The drone's motor pods are metal boxes in two halves, upper and lower, with a speed controller inside. Water must stay out of the joint.

Take the rotor's axis as zero, x outward along the arm. The round housing's wall lies between radii 33.8 and 36 mm. Towards the body a neck clamps the 30 mm arm tube; its side walls lie 15 to 17.7 mm from the middle and start at x = -99. From there to x = 30 the halves stay 1 mm apart, so that the screws squeeze the tube. Beyond x = 30 metal meets metal.

The joint is alike on both sides of the arm, and each side needs its own seal. The screws stand outside the walls. The pods are rinsed daily and opened rarely. Six pods a machine make 36,000 seals a year.

The seal must fill a 1 mm gap and must not carry the clamping force meant for the tube. Closed-cell foam 1.5 mm thick is squeezed by a third and stays soft enough for that; solid rubber would resist the screws.

The shape follows the wall: a straight strip along the neck, 2.5 mm wide, that runs into an arc round the housing and ends at x = 30, where the metal closes. The strip starts 15.1 mm from the middle, just clear of the tube.

The foam alone does not keep the water out. Beyond x = 30 the bare cast faces have no seal, and the 0.1 mm beside the tube is an open slot from the neck's mouth into the pod. Assembly therefore adds silicone sealant, of the neutral-curing kind that does not attack aluminium. Just before the halves close, a 2 mm bead goes on the metal from the end of each arc, touching the foam, to the lamp lens in the pod's outer end, which is bedded in sealant already. The screws press it to a film, so metal still meets metal. Once they are tight, another bead goes round the tube at the neck's mouth and is pressed in against the ends of both strips. The pod is not rinsed until the sealant has set, and whoever opens it cuts the beads and lays new ones.

The arc is 3.4 mm wide on a wall of 2.2 mm. The extra lies on the inside, where there is room, so a slightly misplaced gasket still covers the metal. Outside it stops 0.1 mm short of the edge and does not show.

It is cut from self-adhesive sheet on a steel-rule die. Because the joint is symmetrical, the same outline turned over fits the other side, and one die serves both; for one side the sheet is cut with its adhesive face up, for the other with it down.

The model, in FreeCAD:

```python
"""Pod gasket."""

import FreeCAD as App
import Part
from FreeCAD import Vector

POD_R = 36
POD_NECK = -99
POD_HEEL = 30  # the halves meet only beyond this, so that the four neck screws bear wholly on the tube
POD_GASKET_T, POD_GASKET_RS, POD_GASKET_YS = 1.5, (32.5, 35.9), (15.1, 17.6)  # foam, squeezed by a third


def oblong(x0, x1, y0, y1):
    return Part.makeBox(x1 - x0, y1 - y0, POD_GASKET_T, Vector(x0, y0, 0))


part = Part.makeCylinder(POD_GASKET_RS[1], POD_GASKET_T)
part = part.fuse(oblong(POD_NECK + 0.5, 0, *POD_GASKET_YS))
part = part.cut(Part.makeCylinder(POD_GASKET_RS[0], POD_GASKET_T))
part = part.common(oblong(POD_NECK, POD_HEEL, POD_GASKET_YS[0], POD_R))  # silicone sealant closes the joint at both ends

result = part.removeSplitter()
Part.show(result)
```
